Under a toy vehicle's gearbox hangs a swivelling unit with two driven wheels. This part is its upper body. Datum: the point where the upright swivel axis crosses the wheel axle, which lies along y; mm.

- Gearbox: flat foot at z 13.1 with a socket 6 across and 2.8 deep; a steel washer 6 × 12 × 0.5 goes under the foot.
- Spindle: 2 mm, coming down on the swivel axis; its pinion, 6.2 across, sits at z 2.7 to 7.2. It must turn freely.
- Axle: 2 × 22 mm. Its gear, which the pinion drives, is 10.3 across and lies between the wheels. Wheels 20 across, hubs ending at y ±8.15.
- Lower cover: joint at z 0, recesses 5 across and 1.2 deep at (±10.8, 0), each with a 2.9 hole.
- Guard ring in the toy's floor: radius 17.8.

The spindle turns at about 280 rpm and the axle at 190; the unit itself swings freely, and is carried round only when the toy meets a wall. A child leaning on the toy puts 45 N through the unit, shared by both wheels. 100,000 a year.

I split the unit through the axle, so axle, gear and wheels can be laid in complete and the bearings are half-round grooves at the joint. The upper grooves take the weight: 22.5 N on about 2 × 2.6 mm is 4.3 MPa, which ABS bears with grease.

A neck of 5.8 mm turns in the gearbox's socket, and a low shoulder round it, at z = 12.6, carries the washer. Inside, a boss comes down to z = 7.4, just 0.2 mm over the pinion. When the toy is lifted, the turret hangs on the pinion and needs no clip.

The cap has a radius of 17 mm, 0.8 mm inside the guard ring, and its roof clears the tyres by 0.9 mm. The grooves are closed 0.1 mm beyond the axle's ends, so these ends are the side stops. The bearing walls start about 0.2 mm outside the hubs, so neither hubs nor tyres rub. Two bosses with dowels and 2.1 mm pilots take the cover's screws. It moulds with a straight pull.

The part in CadQuery (millimetres):

```python
"""Turret."""

from math import radians, tan
import cadquery as cq

THIN = 1.4  # inner housings
DRAFT = 1
RIB_DRAFT = 0.6
PLAY = 0.2  # between mouldings that slip into each other
LEAD_IN = 0.3
PILOT_D = 2.1
BOSS_D = 5.6
DOWEL_D = 4.8
DOWEL_H = 1.2
RUN_D = 2.12
WHEEL_D = 20
WHEEL_W = 3
WHEEL_Y = 4.45
HUB_PROUD = 0.7
AXLE_Z, AXLE_L = WHEEL_D / 2, 22
TURRET_R = 17
TURRET_UP = 12.3
TURRET_SCREW_X = 10.8
TURRET_NECK_D = 5.8
TURRET_NECK_H = 2.6
SHIM, THRUST_R = (6, 12, 0.5), 4.4  # DIN 988; the thrust face lies inside the wheels' track, so that both tyres carry weight
PINION_L = 4.5
SPINDLE_PINION_Z = 12.7
GEARBOX_Z = 34.1
GEARBOX_FOOT = -11
TURRET_SCREWS = ((TURRET_SCREW_X, 0), (-TURRET_SCREW_X, 0))
TURRET_SHOULDER = GEARBOX_Z + GEARBOX_FOOT - SHIM[2] - AXLE_Z
TURRET_CEILING = SPINDLE_PINION_Z + PINION_L + PLAY - AXLE_Z  # the turret hangs on the spindle's pinion


def lean(height, draft=DRAFT):
    return abs(height) * tan(radians(draft))


def turned(*points, at=(0, 0)):
    """A section (r, z) revolved about an upright axis."""
    return (
        cq.Workplane("XZ")
        .polyline(points)
        .close()
        .revolve(360, (0, 0, 0), (0, 1, 0))
        .translate((at[0], at[1], 0))
    )


def pillar(at, d, z0, z1, draft=DRAFT):
    return turned((0, z0), (d / 2, z0), (d / 2 - lean(z1 - z0, draft), z1), (0, z1), at=at)


def pilot(at, z0, z1):
    """The drafted hole that a thread-forming screw enters at z0."""
    taper = lean(z1 - z0, RIB_DRAFT) / 2
    return turned(
        (0, z0),
        (PILOT_D / 2 + LEAD_IN, z0),
        (PILOT_D / 2 + taper, z0 + LEAD_IN),
        (PILOT_D / 2 - taper, z1),
        (0, z1),
        at=at,
    )


def turret_room(depth):
    """The inside of one half, less the walls that carry the axle."""
    wall = WHEEL_Y + WHEEL_W + HUB_PROUD + PLAY
    y0, y1 = wall - 0.1, TURRET_R
    walls = (
        cq.Workplane("XY", origin=(0, 0, depth))
        .pushPoints([(0, (y0 + y1) / 2), (0, -(y0 + y1) / 2)])
        .rect(2 * 1.9, y1 - y0)
        .extrude(-(depth + 1.5), taper=RIB_DRAFT)
    )
    return pillar((0, 0), 2 * (TURRET_R - THIN), -1, depth - THIN).cut(walls)


neck, top = TURRET_NECK_D / 2, TURRET_SHOULDER + SHIM[2] + TURRET_NECK_H
ring = [(THRUST_R + 0.3, TURRET_UP), (THRUST_R, TURRET_SHOULDER), (neck + 0.02, TURRET_SHOULDER)]  # carries the washer

turret = (
    turned(
        (0, 0),
        (TURRET_R, 0),
        (TURRET_R - 0.2, TURRET_UP),
        *ring,
        (neck - 0.01, top - LEAD_IN),
        (neck - LEAD_IN, top),
        (0, top),
    )
    .edges("%CIRCLE")
    .edges(cq.selectors.RadiusNthSelector(-2))
    .fillet(1.5)
    .cut(turret_room(TURRET_UP))
    .union(pillar((0, 0), 4.8, TURRET_UP - 1, TURRET_CEILING))
)
for at in TURRET_SCREWS:
    turret = turret.union(pillar(at, BOSS_D + 0.2, TURRET_UP - 1, 0, RIB_DRAFT))
    turret = turret.union(pillar(at, DOWEL_D, 0, -DOWEL_H, 5))

axle_seat = cq.Workplane("XZ").circle(RUN_D / 2).extrude(AXLE_L / 2 + 0.1, both=True)
# A hole on a straight core pin, with a lead-in
bore = turned(
    (0, TURRET_CEILING),
    (RUN_D / 2 + 0.15, TURRET_CEILING),
    (RUN_D / 2, TURRET_CEILING + 0.15),
    (RUN_D / 2, top),
    (0, top),
)
turret = turret.cut(axle_seat).cut(bore)
for at in TURRET_SCREWS:
    turret = turret.cut(pilot(at, -DOWEL_H, TURRET_UP - THIN - 0.5))

result = turret
```
